- Joins a bought drive wheel to a gearmotor shaft on a 16 kg indoor robot.
- Datum: the motor's mounting face, measured outward along the shaft.
- Shaft: 8 mm, ending at 20 mm, with a flat 7 mm across from 5 mm outward.
- Four screw heads on a 28 mm circle, 5.7 mm across, reach out to 4.3 mm.
- Wheel: its 4 mm thick web starts at 20 mm; centre hole 14.1 mm; four 4.4 mm holes on a 26 mm circle. The tread's middle is at 14 mm.
- Torque: 1.5 N m rated, 2 N m peak, both ways. Weight on the wheel: about 80 N.
- The wheel must come off without disturbing the motor.
- 200 a year.

With the tread's middle only 14 mm from the motor's face, the hub has to sit inside the wheel. That suits the gearbox bearing, which sees 80 x 0.014 = 1.1 N m of bending.

The hub is a stepped round piece, so it is turned from aluminium bar, with the 8 mm bore reamed in the same chucking. A 14 mm spigot centres the wheel. A flange 36 mm across and 6 mm thick takes four M4 screws from outside, so the wheel comes off alone.

The barrel is 20 mm across. It starts 5 mm from the motor's face, just clear of the motor's screw heads. An M4 set screw, 11 mm from that face, bears on the shaft's flat. The barrel's 6 mm wall gives it 5 mm of thread, as its tip reaches in to the flat. The screw's flat point is 2.5 mm across, so at 2 N m the flat pushes back on its 1.25 mm half width with about 1,600 N, which that thread carries. The screw needs thread lock, because the torque reverses.

The model, in FreeCAD:

```python
"""Wheel hub. Z runs outward along the shaft, and the motor's mounting face is at z = 132."""

import math
import FreeCAD as App
import Part
from FreeCAD import Vector

WHEEL_MOTOR_X = 132
WHEEL_PCD, WHEEL_WEB_X = 26, 152


def pol(r, angle):
    return r * math.cos(math.radians(angle)), r * math.sin(math.radians(angle))


def ring(d, angles):
    return [pol(d / 2, angle) for angle in angles]


CROSS = (45, 135, 225, 315)
SIDE = App.Placement(Vector(0, 0, 0), App.Rotation(Vector(1, 1, 1), 120))  # x along Y, y along Z, z along X


def rounds(points, d, z0, z1, on=App.Placement()):
    """Round bosses or holes from z0 to z1."""
    return [Part.makeCylinder(d / 2, z1 - z0, Vector(x, y, z0)).transformed(on.toMatrix()) for x, y in points]


def spun(profile):
    """Revolves a profile of (diameter, z) about Z."""
    points = [Vector(d / 2, 0, z) for d, z in profile]
    face = Part.Face(Part.makePolygon(points + points[:1]))
    return face.revolve(Vector(0, 0, 0), Vector(0, 0, 1), 360)


def stepped(steps, z0, edge=0.5):
    """The outline of a turned piece from z0 through steps of (diameter, z at its end), with its outer corners chamfered."""
    points = []
    for k, (d, z1) in enumerate(steps):
        before, after = steps[k - 1][0] if k else 0, steps[k + 1][0] if k + 1 < len(steps) else 0
        points += [(d - 2 * edge, z0), (d, z0 + edge)] if before < d - 2 * edge else [(d, z0)]
        points += [(d, z1 - edge), (d - 2 * edge, z1)] if after < d - 2 * edge else [(d, z1)]
        z0 = z1
    return points


def bored(d, z0, z1, edge=0.4):
    """The outline of a bore, with a lead-in at both mouths."""
    return [(d + 2 * edge, z0), (d, z0 + edge), (d, z1 - edge), (d + 2 * edge, z1)]


def turned(outside, inside):
    return spun(outside + inside[::-1])


WHEEL_HUB_X, WHEEL_SET_X = WHEEL_MOTOR_X + 5, WHEEL_MOTOR_X + 11
WHEEL_HUB = stepped([(20, WHEEL_WEB_X - 6), (36, WHEEL_WEB_X), (14, WHEEL_WEB_X + 4)], WHEEL_HUB_X), bored(8, WHEEL_HUB_X, WHEEL_WEB_X + 4)

hub = turned(*WHEEL_HUB)
hub = hub.cut(rounds(ring(WHEEL_PCD, CROSS), 4, WHEEL_WEB_X - 6, WHEEL_WEB_X))
hub = hub.cut(rounds([(0, WHEEL_SET_X)], 4, 0, 11, SIDE))

result = hub
Part.show(result)
```
